- Upright that steadies the tops of a radiator and an oil cooler in an excavator's engine bay. One stands at each end of the radiator.
- Foot: welded to a level steel deck, which is the datum.
- Top: a 6 mm holding plate lies 482 mm above the deck. It has two 9 mm holes, 20 mm apart, for M8 × 20 screws from above, and comes off when a cooler is changed.
- A 3 mm air baffle is welded along one upright edge and needs stiffening.
- The coolers weigh 16.5 kg together, and their feet carry the weight. Allow 5 g for rough travel and blasts: about 200 N sideways at the top of each post, in any direction.
- Heat, dust and vibration.
- Number: 24 a year.

An angle or a tube would be lighter, but the holding plate needs threads in the post's end, and those need solid metal. I use a bar-shaped blank of S355, laser cut from 20 mm plate, 40 wide and 482 high. An M8 thread in the middle of the 20 mm leaves 6 mm of steel on each side.

Two threads 20 mm apart keep the holding plate from turning about a single screw. They are tapped 18 deep; an M8 × 20 through the 6 mm plate uses 14 of that, and the drill goes on to nearly 22 so that the tap runs free.

In its weak direction, 200 N at the top gives 200 × 482 / (40 × 20² / 6) = 36 MPa at the foot, and the top moves a little over 1 mm before the baffle helps. The same section gives the thin baffle a stiff edge to be welded to.

The model, in build123d:

```python
"""Cooler post. One stands at each end of the radiator; they carry the holding plates and stiffen the baffle. Its height runs along y, from the deck at y = 0."""

from math import asin, atan2, cos, degrees, dist, radians, sin, tan
from build123d import *

THIN = 6
HEAVY = 20
COARSE = {3: 0.5, 4: 0.7, 6: 1, 8: 1.25, 10: 1.5, 12: 1.75, 14: 2, 16: 2, 20: 2.5, 24: 3}  # ISO 261 pitches
RIB_TOP = 725
DECK_Z = RIB_TOP + THIN
CORE_HIGH = 470
CUSHION_HIGH = 6
COOLER_POST_WIDE = 40
CORE_Z = DECK_Z + CUSHION_HIGH
STAY_Z = CORE_Z + CORE_HIGH + CUSHION_HIGH


def polar(r, angle, centre=(0, 0)):
    return centre[0] + r * cos(radians(angle)), centre[1] + r * sin(radians(angle))


def heading(a, b):
    return degrees(atan2(b[1] - a[1], b[0] - a[0]))


def toward(a, b, along, left=0):
    """The point so far from a toward b, and so far to the left of that line."""
    return polar(left, heading(a, b) + 90, polar(along, heading(a, b), a))


def grid(centre, wide, high):
    """Two or four points, so far apart about the centre."""
    return [(centre[0] + x, centre[1] + y) for x in sorted({-wide / 2, wide / 2}) for y in sorted({-high / 2, high / 2})]


def tangent(a, b):
    """The ends of the line from circle a to circle b. A circle is (x, y, r), r positive where the path turns left."""
    normal = heading(a, b) - degrees(asin((b[2] - a[2]) / dist(a[:2], b[:2]))) - 90
    return polar(a[2], normal, a), polar(b[2], normal, b)


def corner(before, point, after):
    """The circle that rounds the corner (x, y, r) of a polyline."""
    if len(point) == 2:
        return (*point, 0)
    turn = (heading(point, after) - heading(before, point) + 180) % 360 - 180
    r = point[2] if turn > 0 else -point[2]
    return (*toward(point, after, point[2] * tan(radians(abs(turn) / 2)), r), r)


def path(*points):
    """The circles of a polyline whose corners are (x, y) or (x, y, r)."""
    return [corner(points[k - 1], p, points[(k + 1) % len(points)]) for k, p in enumerate(points)]


def legs(circles):
    return [tangent(a, b) for a, b in zip(circles, circles[1:])]


def curves(circles, closed=False):
    """The lines and arcs of a path."""
    lines = legs([*circles, circles[0]] if closed else circles)
    edges = []
    for k, (start, end) in enumerate(lines):
        edges.append(Edge.make_line(start, end))
        following = lines[(k + 1) % len(lines)][0]
        if (closed or k + 1 < len(lines)) and dist(end, following) > 1e-6:
            edges.append(Edge.make_tangent_arc(end, Vector(end) - Vector(start), following))
    return edges


def filled(edges):
    face = Face(Wire(edges))
    return face if face.normal_at().Z > 0 else -face


def wrapped(*circles):
    """The face inside a band that runs anticlockwise round the circles."""
    return filled(curves(circles, closed=True))


def outline(*points):
    return wrapped(*path(*points))


def panel(centre, wide, high, r=0):
    (x0, y0), _, _, (x1, y1) = grid(centre, wide, high)
    return outline(*[(*p, r) if r else p for p in ((x0, y0), (x1, y0), (x1, y1), (x0, y1))])


def facing(point, way, x=None):
    return Location(Plane(origin=point, z_dir=way, x_dir=x))


def holes(d, points, depth=None):
    """Holes along z, or along the z of each place: through, or so deep."""
    with Locations(*points):
        Hole(d / 2, depth)


Y = Vector(0, 1, 0)
STAY_TAPPED = 18

high = STAY_Z - DECK_Z
ends = [facing((x, high, HEAVY / 2), Y) for x, _ in grid((0, 0), COOLER_POST_WIDE / 2, 0)]
with BuildPart() as part:
    extrude(panel((0, high / 2), COOLER_POST_WIDE, high), HEAVY)
    holes(8, ends, STAY_TAPPED)
    holes(6.8, ends, STAY_TAPPED + 3 * COARSE[8])

result = part.part
```
